- Purpose: turns a handwheel's motion into 50 mm of lift for a cutting torch, and stops the torch's tube from turning in its guide.
- Datum: the tube's axis and its lower end.
- Tube: a flat, 10 mm from the axis and 9 mm wide, runs from 12 to 144 mm up. Two M3 × 6 screws come through it from inside, at 20 and 127 mm, and stand 4.6 mm out of it.
- Pinion: steel, 12 teeth, module 1, 20°, shifted 0.4; axis 21.4 mm from the tube's. It meets the rack from 31 to 81 mm up.
- Guide slot: 8.1 mm wide, 16.3 mm deep from the axis. It covers from 11 to 106 mm over the stroke.
- A stop screw, M3, goes in the outer face at 109 mm.
- Tooth force: about 40 N. Dusty, rarely greased.
- Yearly need: 3,000.

The rack is both gear and key, so it has to slide against an aluminium slot and mesh with a steel pinion, mostly dry. Brass does both without seizing, and C360 flat bar is already close to size: it is sawn, toothed and tapped.

The section is 8 × 6 mm. Eight leaves 0.05 mm each side in the slot, which keeps the torch from swinging. Six puts the tooth tips 16 mm from the tube's axis, where the pinion needs them, and leaves 3.75 mm of solid brass under the roots.

It is 132 mm long and fills the tube's flat, so the slot holds it through nearly its whole height even with the torch right up. Only the middle is toothed: 25 gaps, from 27 to 102 mm, cover the stroke with some over at each end. The plain ends take the two fixing screws. All three M3 holes are tapped right through, so the screws from inside get 4.6 mm of thread and don't reach the outer face.

CAD program (CadQuery, mm):

```python
"""Lift rack. The z axis is the tube's axis, with the tube's lower end at z = 77; the teeth face +x."""

import math
import cadquery as cq

MODULE = 1
PRESSURE_ANGLE = 20
TOOTH_PITCH = math.pi * MODULE
BAR_Z = 149
BAR_D = 25
LIFT_RANGE = (-7, 43)
HOLDER_TOP = 27
RACK_BACK, RACK_T, RACK_W, RACK_BOTTOM, RACK_L = 10, 6, 8, 89, 132
RACK_SCREWS = (97, 204)
RACK_STOP = BAR_Z + HOLDER_TOP - LIFT_RANGE[0] + 2.8
LIFT_PINION_Z = 2


def tan(degrees):
    return math.tan(math.radians(degrees))


def rack_teeth(plane, gaps):
    """Tooth gaps along a plane's x, at whole pitches from its origin on the pitch line; the teeth point along its y."""
    root, tip = -1.25 * MODULE, 0.92 * MODULE
    teeth = [(k * TOOTH_PITCH + side * (TOOTH_PITCH / 4 + h * tan(PRESSURE_ANGLE)), h) for k in gaps for side, h in ((-1, tip), (-1, root), (1, root), (1, tip))]
    return (
        cq.Workplane(plane)
        .polyline([*teeth, (teeth[-1][0], 2), (teeth[0][0], 2)])
        .close()
        .extrude(BAR_D / 2, both=True)
    )


RACK_GAPS = range(-15, 10)
RACK_THREAD = 3

pitch_line = cq.Plane(
    origin=(RACK_BACK + RACK_T - MODULE, 0, BAR_Z + LIFT_PINION_Z),
    xDir=(0, 0, 1),
    normal=(0, 1, 0),
)

# M3 threads, right through the rack
rack_holes = (
    cq.Workplane("YZ", origin=(RACK_BACK, 0, 0))
    .pushPoints([(0, z) for z in (*RACK_SCREWS, RACK_STOP)])
    .circle(RACK_THREAD / 2)
    .extrude(RACK_T + 1)
)

result = (
    cq.Workplane("XY", origin=(RACK_BACK, 0, RACK_BOTTOM))
    .box(RACK_T, RACK_W, RACK_L, centered=(False, True, False))
    .cut(rack_teeth(pitch_line, RACK_GAPS))
    .cut(rack_holes)
)
```
